Design the lift-out side of a wall cabinet, 8,000 a year. It comes off without tools, sits flush and locks.

Datum: bottom centre of the opening, on the outer face; z inward.

- Opening 471 mm wide, 430 mm high. Stops on both posts at z 18.
- Sill: a skirt 1.2 mm thick, flush outside. Within 223.5 mm of the centre it turns in to z 10.5; beyond 226.5 mm there is free space behind it.
- Two snap-in latches at x ±200, y 360.5, each needing a 28.5 × 26.2 mm hole. Their tongues, 14 mm high, leave sideways between z 7.4 and 13.7.
- One cam lock: barrel 19 mm with flats 16 mm apart, on its left and right. Its cam reaches 35 mm from the axis, turns from level to upright between z 12.2 and 14.2, and must catch at least 4 mm behind the skirt above the opening, which turns in to z 10.5 as the sill does.

The panel carries nothing but itself. It must not be possible to leave its foot standing outside the sill.

Since it carries only itself, 0.76 mm DC01 is enough once folded into a pan. It is turret punched, bent and powder coated.

The pan is 468 × 427 mm, which leaves 1.5 mm at each side, and 18 mm deep, so its edges meet the stops with the face flush. Two tabs continue the side flanges 10 mm below the lower edge, 234 mm from the centre, where there is free space behind the skirt. The lower edge rests on the sill; the panel tips in and latches.

Over the lowest 12 mm the flanges are only 12 mm deep, no deeper than the tabs, so with the tabs outside, nothing on the foot reaches over the sill to stand on it.

The lock sits at y 402: its cam reaches y 437, 7 mm past the skirt's edge. A 56 × 3.6 mm slot in the top flange lets the cam swing through. The side flanges have 15 × 7.1 mm slots for the tongues.

The part in OpenSCAD (millimetres):

```openscad
/* Side panel. Outer face on z = 0, lower edge on y = 0. */

$fn = 96;
eps = 0.01;

DEPTH = 600;
HEIGHT = 506;
THIN = 0.76;
RELIEF = 0.8;
CORNER_GAP = 0.3;  // between flanges that meet
FRONT = -DEPTH / 2;
BACK = DEPTH / 2;
FRAME_FRONT = FRONT + 18.2;
FRAME_BACK = BACK - 2.8;
FRAME_DEPTH = FRAME_BACK - FRAME_FRONT;
UPRIGHT = 54;
OPENING = FRAME_DEPTH - 2 * UPRIGHT;
SKIRT = 38;
PANEL = [OPENING - 3, HEIGHT - 2 * SKIRT - 3];
PANEL_DEPTH = 18;
PANEL_TAB = 10;
PANEL_LOCK_Y = 402;
PANEL_FOOT = [12, 12];  // high and deep: the foot is no deeper than its tabs, so it can't stand with them outside the skirt
CAM_SLOT = [56, 3.6];
CAM_SLOT_Z = 13.2;
LATCH_X = 200;
LATCH_Z = 145.5;
LATCH_Y = HEIGHT / 2 - SKIRT + LATCH_Z;
LATCH_HOLE = [28.5, 26.2];  // the hole leaves the latch's snap legs room to spread
BOLT_SLOT = [15, 7.1];
BOLT_SLOT_Z = 10.55;
LOCK_D = 19;
LOCK_FLAT = 16;
LOCK_PLAY = 0.2;

// From the outside of a square bend to the far side of its relief.
function relief(t) = 2 * t + RELIEF;

// Points of a quarter circle that starts at angle a and turns by +90 or -90.
function quarter(centre, r, a, turn) =
    let (n = ceil($fn / 4))
    [for (i = [0 : n]) centre + r * [cos(a + turn * i / n), sin(a + turn * i / n)]];

// A sheet folded into a channel along z, centred on the origin: its outer faces are at
// x = -across, x = across and y = 0. The flanges are as long as length, the bends and the web as bend.
module folded(across, depth, t, length, bend) {
    left = [-across + 2 * t, 2 * t];
    right = [across - 2 * t, 2 * t];
    difference() {
        linear_extrude(length, center = true)
            polygon(concat(
                [[-across, depth]],
                quarter(left, 2 * t, 180, 90),
                quarter(right, 2 * t, 270, 90),
                [[across, depth], [across - t, depth]],
                quarter(right, t, 360, -90),
                quarter(left, t, 270, -90),
                [[-across + t, depth]]
            ));
        for (end = [0, 1])
            mirror([0, 0, end])
                translate([-across - eps, -eps, bend / 2])
                    cube([2 * (across + eps), relief(t) + eps, (length - bend) / 2 + eps]);
    }
}

// A sheet with four flanges toward +z and relieved corners.
module pan(width, height, depth, t) {
    rotate([90, 0, 0])
        folded(width / 2, depth, t, height, height - 2 * relief(t));
    rotate([90, 0, 90])
        folded(height / 2, depth, t, width - 2 * (t + CORNER_GAP), width - 2 * relief(t));
}

// A round hole with flats on its left and right.
module lock_hole() {
    intersection() {
        circle(d = LOCK_D + LOCK_PLAY);
        square([LOCK_FLAT + LOCK_PLAY, 2 * LOCK_D], center = true);
    }
}

// tabs that drop behind the sill's skirt
module tabs() {
    for (side = [0, 1])
        mirror([side, 0, 0])
            translate([PANEL[0] / 2 - THIN, -PANEL_TAB, relief(THIN)])
                cube([THIN, PANEL_TAB + THIN, PANEL_FOOT[1] - relief(THIN)]);
}

module foot() {
    translate([-PANEL[0] / 2 - eps, -PANEL_FOOT[0], PANEL_FOOT[1]])
        cube([PANEL[0] + 2 * eps, 2 * PANEL_FOOT[0], PANEL_DEPTH]);
}

module lock() {
    translate([0, PANEL_LOCK_Y, -eps])
        linear_extrude(THIN + 2 * eps)
            lock_hole();
}

module latches() {
    for (x = [-LATCH_X, LATCH_X])
        translate([x, LATCH_Y, -eps])
            linear_extrude(THIN + 2 * eps)
                square(LATCH_HOLE, center = true);
}

module bolt_slots() {
    for (x = [-PANEL[0] / 2, PANEL[0] / 2])
        translate([x, LATCH_Y, BOLT_SLOT_Z])
            cube([2 * (THIN + eps), BOLT_SLOT[0], BOLT_SLOT[1]], center = true);
}

module cam_slot() {
    translate([0, PANEL[1], CAM_SLOT_Z])
        cube([CAM_SLOT[0], 2 * (THIN + eps), CAM_SLOT[1]], center = true);
}

difference() {
    union() {
        translate([0, PANEL[1] / 2, 0])
            pan(PANEL[0], PANEL[1], PANEL_DEPTH, THIN);
        tabs();
    }
    foot();
    lock();
    latches();
    bolt_slots();
    cam_slot();
}
```
